A small pump empties a seawater ballast tank. One line must carry the water from the tank's coupling to the pump.

- Both connections are cutting-ring fittings for 6 mm tube, at the same height and facing the same way, aft.
- Taking the coupling's seat floor as datum, the pump's seat floor is 52 mm aft and 30 mm to port. The seats are 5.5 mm deep.
- Each union nut is 11.5 mm long and must slide back along the line before tightening.
- Other lines run parallel, 22 mm to starboard of the coupling's axis and 24 mm to port of the pump's.
- Flow 0.42 L/min of seawater. Pressure is normally low, but reaches 30 bar if the flood valve stays open at depth.
- One for each vehicle, 40 vehicles a year.

Since both fittings face aft, the line has to turn back on itself. Two 90° bends of 15 mm centre-line radius span exactly the 30 mm between the axes, so they form one half circle with no straight between them.

The tube is seamless 316 stainless, 6 × 1 mm, bent cold and passivated. Cutting rings grip it. Standing seawater can pit 316, first in the crevices at the rings, and a leak there would run into the dry housing. So the tank and its lines are flushed with fresh water after each day at sea, and the tube's ends are checked for pits whenever the nuts are undone. At 30 bar the hoop stress is highest at the bore, and only 3 × (3² + 2²) / (3² − 2²) = 7.8 MPa. Through the 4 mm bore the water moves at about 0.56 m/s.

The pump's leg is 30 mm straight. Beyond the 5.5 mm in the seat, 24.5 mm remain, so the 11.5 mm nut can be pulled back before the bend begins. The coupling's leg is then 82 mm, which makes up the 52 mm offset. The cut length is 82 + 47 + 30 = 159 mm. The half circle stays between the two axes, away from the neighbouring lines.

CAD program (FreeCAD, mm):

```python
"""Suction pipe, in the vehicle's coordinates: x to starboard, y forward, z up. The coupling's seat floor lies at (16, 1256.5, 85)."""

import FreeCAD as App
import Part
from FreeCAD import Vector

Y = Vector(0, 1, 0)
AXIS_Z = 150
RIB_Y, PLATE, THIN = (590, 1055, 1490, 2025, 2295), 12, 6
HOUSING_FRONT = RIB_Y[3] + PLATE / 2
CENTRE_TUBE = 506
TANK_TUBE = 190
FLANGE = 12
COLLAR = 10
SPIGOT = 32
TANK_PORTS = ((44, -46), (16, -65))
PROBE = (8, 26, 16)
TRAY = (176, 426, 8)
PUMP_Y = 1150
PUMP_BRACKET = (56, 50, 6, 46)
PUMP_BODY = (42, 54)
PIPE, PIPE_BEND, PIPE_Z, PIPE_STAB = (6, 1), 15, AXIS_Z + TANK_PORTS[1][1], 5.5  # seamless tube, and how deep it sits in a cone of ISO 8434-1, series LL
UNION = (8, 5, 8)
SUCTION_X = TANK_PORTS[1][0] - 2 * PIPE_BEND
CENTRE_FORE = HOUSING_FRONT - FLANGE  # where the fore cap of the pressure housing meets its tube
TANK_FORE = CENTRE_FORE - CENTRE_TUBE - COLLAR / 2
TANK_AFT = TANK_FORE - TANK_TUBE - COLLAR
CENTRE_AFT = TANK_AFT - COLLAR / 2 - CENTRE_TUBE
TRAY_AFT = CENTRE_AFT + SPIGOT + THIN
TRAY_FORE = TRAY_AFT + TRAY[1]
PUMP_HEAD = (20, 10)  # the length of the block under the pump that holds its ports, and its wall round them
PUMP_PORT_Y = PUMP_Y + PUMP_BRACKET[0] / 2 + PUMP_BODY[1] - PUMP_HEAD[0]
PROBE_END, UNION_END = TRAY_FORE + THIN - PROBE[2] + PIPE_STAB, UNION[1] + UNION[2] - PIPE_STAB
PIPE_LEG = 30  # the suction pipe's straight at the pump

SUCTION_TURN = PUMP_PORT_Y - UNION_END - PIPE_LEG - PIPE_BEND


def pipe_line(radius):
    """A solid rod along the pipe's line: the straight at the tank, the half turn, and the straight at the pump."""
    bend_y = SUCTION_TURN + PIPE_BEND
    tank_side = Vector(TANK_PORTS[1][0], bend_y, PIPE_Z)
    pump_side = Vector(SUCTION_X, bend_y, PIPE_Z)
    tank_leg = Part.makeCylinder(radius, PROBE_END - bend_y, tank_side, Y)
    pump_leg = Part.makeCylinder(radius, PIPE_LEG, pump_side, Y)
    disc = Part.Face(Part.Wire(Part.makeCircle(radius, tank_side, Y)))
    bend = disc.revolve((tank_side + pump_side) * 0.5, Vector(0, 0, -1), 180)
    return tank_leg.multiFuse([bend, pump_leg]).removeSplitter()


outside = pipe_line(PIPE[0] / 2)
bore = pipe_line(PIPE[0] / 2 - PIPE[1])

result = outside.cut(bore).removeSplitter()
Part.show(result)
```
